- Carries a suction cup out from the tip of a gripper finger. Four per gripper, 4,000 a year.
- Distances are from the finger's end face.
- Finger: aluminium, 10 mm thick. The rod enters its edge and may go 15 mm deep.
- Cup holder: foot at 110 mm, with an M6 thread 8 mm deep. The holder must be turned to aim the cup, then locked.
- Bending: up to 3 Nm at the finger's face, less toward the cup.
- The rod must neither turn nor pull out of the finger.
- It works among fruit and leaves, so it should be slim.

The bending is greatest where the rod leaves the finger, so nothing may weaken it there. A plain 6 mm shank sees 32 × 3,000 / (π × 6³) = 140 MPa. An M6 thread at that place, with a core of 4.8 mm, would see about 280 MPa and a notch as well. I therefore thread only the cup's end, over the last 14 mm, which is room for a lock nut and 6 mm in the holder.

At the other end the plain shank goes 14 mm into the finger. A 2 mm cross hole, 10 mm in from the face, takes a pin that stops both turning and pulling out. Inside the socket the bending has largely passed into the finger.

The rod is 130 mm of tempered 42CrMo4 wire, cut off, threaded, drilled and blackened. Its diameter is the wire's own, so nothing needs turning.

The part in build123d (millimetres):

```python
"""Finger rod."""

import math
from build123d import *

def on(frames, places):
    """Each of the places in each of the frames."""
    frames, places = (v if isinstance(v, list) else [v] for v in (frames, places))
    return [frame * place for frame in frames for place in places]


def up(z):
    return Pos(0, 0, z)


HERE = Pos()
FROM_X = Rot(0, -90, 0)
FINGER_THICK = 10
FINGER_ROD_LONG = 110


def outline(corners):
    """A face through the corners (x, y), or (x, y, radius) where one is rounded."""
    if sum(p[0] * q[1] - p[1] * q[0] for p, q in zip(corners, corners[1:] + corners[:1])) < 0:
        corners = corners[::-1]
    bends, edges = [], []
    for before, corner, after in zip(corners[-1:] + corners[:-1], corners, corners[1:] + corners[:1]):
        at, radius = Vector(*corner[:2]), sum(corner[2:])
        a, b = ((Vector(*p[:2]) - at).normalized() for p in (before, after))
        half = math.radians(a.get_angle(b)) / 2
        leg = radius / math.tan(half)
        bends.append([at + a * leg, at + (a + b).normalized() * (radius / math.sin(half) - radius), at + b * leg] if radius else [at])
    for bend, following in zip(bends, bends[1:] + bends[:1]):
        edges += [Edge.make_three_point_arc(*bend)] if len(bend) > 1 else []
        edges += [Edge.make_line(bend[-1], following[0])] if (bend[-1] - following[0]).length > 1e-6 else []
    return Face(Wire(edges))


def place(solid, at, mode):
    with Locations(*on(HERE, at)):
        add(solid, mode=mode)


def chamfered(profile):
    """A turned profile of (diameter, z), or (diameter, z, chamfer), as plain points (radius, z)."""
    points, plain = [Vector(p[0] / 2, p[1]) for p in profile], []
    for k, (at, corner) in enumerate(zip(points, profile)):
        plain += [at + (points[(k + step) % len(points)] - at).normalized() * corner[2] for step in (-1, 1)] if corner[2:] else [at]
    return [(round(p.X, 4), round(p.Y, 4)) for p in plain]


def turned(profile, at=HERE, mode=Mode.ADD):
    spun(chamfered(profile), at, mode)


def spun(corners, at=HERE, mode=Mode.ADD):
    """Revolves an outline of (radius, z) about z."""
    with BuildPart() as feature:
        revolve(Plane.XZ * outline(corners), Axis.Z)
    place(feature.part, at, mode)


def rod(d, z0, z1, at=HERE, mode=Mode.ADD):
    with Locations(*on(at, up((z0 + z1) / 2))):
        Cylinder(d / 2, abs(z1 - z0), mode=mode)


def drilled(d, depth, at):
    rod(d, -depth, 0, at, Mode.SUBTRACT)


FINGER_WIRE, FINGER_SOCKET, FINGER_PIN, FINGER_PIN_DEEP = 6, 14, 2, 10
FINGER_ROD_PROFILE = [(0, -FINGER_SOCKET), (FINGER_WIRE, -FINGER_SOCKET, 0.5), (FINGER_WIRE, FINGER_ROD_LONG + 6, 0.5), (0, FINGER_ROD_LONG + 6)]
FINGER_PIN_AT = up(-FINGER_PIN_DEEP) * FROM_X * up(FINGER_THICK / 2)

with BuildPart() as bar:
    turned(FINGER_ROD_PROFILE)
    drilled(FINGER_PIN, FINGER_THICK, FINGER_PIN_AT)

result = bar.part
```
